A skilled person must be able to open the cover of a motor starter deliberately while it is switched on, so a small spindle in the cover lets a screwdriver turn a hidden catch through 30 degrees, against a return spring of about 0.2 N m. Measured back from the cover's front face, the spindle passes an 8.4 mm hole in the 1.5 mm cover, then an 8.4 mm hole in a plate lying 14.8 to 17.8 mm back, and ends in the catch, a 3 mm plate lying 18 to 21 mm back, whose 8.2 mm hole has two flats 6.2 mm apart. It must carry the catch for good, indoors in dry rooms, and 1,500 are needed a year.

The spindle has to turn freely in two plates and firmly hold a third. An 8 mm shank runs in the two 8.4 mm holes, whose plates are 13.3 mm apart, so it stays square to the cover. From 18 mm back it has flats 6 mm apart. The step where they begin is the catch's seat, and the tail is upset behind the catch to a head 10 mm across and 1.2 mm thick.

In front, a flange of 14 x 1 mm covers the hole and stops the spindle from going in. The head above it is bevelled, stands 3.2 mm proud and has only a slot, 1.4 mm wide and 1.8 mm deep, so it takes a tool and gives fingers little grip.

I chose cold heading in C10C, zinc plated. Turning from 14 mm bar would cut nearly two-thirds of the metal away, and this soft steel lets the tail be upset in place. The shape has no undercut, as heading needs.

The model, in OpenSCAD:

```openscad
// Defeater.

$fn = 96;

PLATE = 3;
DEFEATER_D = 8;
DEFEATER_FLATS = 6;
DEFEATER_SLOT = [1.4, 1.8];
DEFEATER_H = 3.2;
DEFEATER_UPSET = 2.2;
DEFEATER_TURN = 110;
CATCH_Y = 18;
eps = 0.01;

as_set = true;

tail = CATCH_Y + PLATE + (as_set ? 0 : DEFEATER_UPSET);

// A part revolved from (radius, z) points.
module turned(profile) {
    rotate_extrude() polygon(profile);
}

function defeater_profile(tail) =
    let (r = DEFEATER_D / 2)
    [[0, -tail], [r, -tail], [r, 0], [7, 0], [7, 1], [5.25, 1],
     [5.25, DEFEATER_H - 1], [3.5, DEFEATER_H], [0, DEFEATER_H]];

module flats() {
    translate([0, 0, -tail - eps])
        linear_extrude(tail - CATCH_Y + eps)
            difference() {
                circle(DEFEATER_D);
                rotate(-DEFEATER_TURN)
                    square([2 * DEFEATER_D + 1, DEFEATER_FLATS], center = true);
            }
}

module slot() {
    translate([-6, -DEFEATER_SLOT[0] / 2, DEFEATER_H - DEFEATER_SLOT[1]])
        cube([12, DEFEATER_SLOT[0], DEFEATER_SLOT[1] + eps]);
}

module defeater() {
    difference() {
        turned(defeater_profile(tail));
        flats();
        slot();
    }
    if (as_set)
        translate([0, 0, -tail])
            mirror([0, 0, 1])
                cylinder(r = 5, h = 1.2);
}

defeater();
```
